Two side plates of a robot chassis stand 285.75 mm apart, face to face. This member ties them together high up and keeps them from twisting against each other.

- Each plate offers two 6.6 mm holes, level with each other and 16 mm apart, for 1/4-20 thread-forming screws driven from outside. About 17 mm of each screw enters the member.
- Measured from midway between the holes, the edge of a gearbox is 16.5 mm away horizontally, and the deck's underside is 16.2 mm above.
- A payload may rest on it: 120 N at mid-span.
- The chassis as a whole has to stay light.
- 1,600 a year are needed.

Two screws an end stop the member from turning, so it needs two threaded holes at each end, 16 mm apart. In solid bar that would be four holes to drill and tap in each piece. An extrusion carries them along its whole length, and the saw is then the only machine it sees.

The section is a 25.4 mm square in 6063-T6 with 1.5 mm walls. That fits under the deck with 3.5 mm to spare. Two 5.5 mm ports sit in 8.7 mm bosses that merge with the side walls, and the screws form their own threads in them. Blends of 3 mm join bosses and walls.

Taking the plain walls only, the second moment of area is about 13,700 mm⁴. With 120 N at mid-span the stress is 120 × 285.75/4 × 12.7/13,700 = 8 MPa, and the sag is under 0.1 mm. A closed square also resists twist far better than an open channel of the same weight.

CAD program (CadQuery, mm):

```python
"""Cross tube."""

import cadquery as cq

INCH = 25.4
GRID = 16
CROSS_L = 11.25 * INCH
PORT = 5.5  # core hole of a 1/4-20 thread-forming screw
TUBE, TUBE_WALL, TUBE_R = 1 * INCH, 1.5, 2
TUBE_BOSS_D, TUBE_BLEND = 8.7, 3
TUBE_GROOVE_R, TUBE_GROOVE_UP = 1, 2.5


def tube_section(length):
    """A square tube with a screw port in each side wall, which leave a peanut-shaped void."""
    ports = cq.Workplane("XY").pushPoints([(-GRID / 2, 0), (GRID / 2, 0)])
    void = (
        cq.Workplane("XY")
        .rect(TUBE - 2 * TUBE_WALL, TUBE - 2 * TUBE_WALL)
        .extrude(length)
        .edges("|Z")
        .fillet(TUBE_R / 2)
        .cut(ports.circle(TUBE_BOSS_D / 2).extrude(length))
        .edges("|Z")
        .filter(lambda e: 0.1 < abs(e.Center().y) < TUBE_BOSS_D / 2)
        .fillet(TUBE_BLEND)
    )
    grooves = (
        cq.Workplane("XY")
        .rarray(TUBE, 2 * TUBE_GROOVE_UP, 2, 2)
        .circle(TUBE_GROOVE_R)
        .extrude(length)
    )
    return (
        cq.Workplane("XY")
        .rect(TUBE, TUBE)
        .extrude(length)
        .edges("|Z")
        .fillet(TUBE_R)
        .cut(void)
        .cut(
            cq.Workplane("XY")
            .pushPoints([(-GRID / 2, 0), (GRID / 2, 0)])
            .circle(PORT / 2)
            .extrude(length)
        )
        .cut(grooves)
    )


result = tube_section(CROSS_L)
```
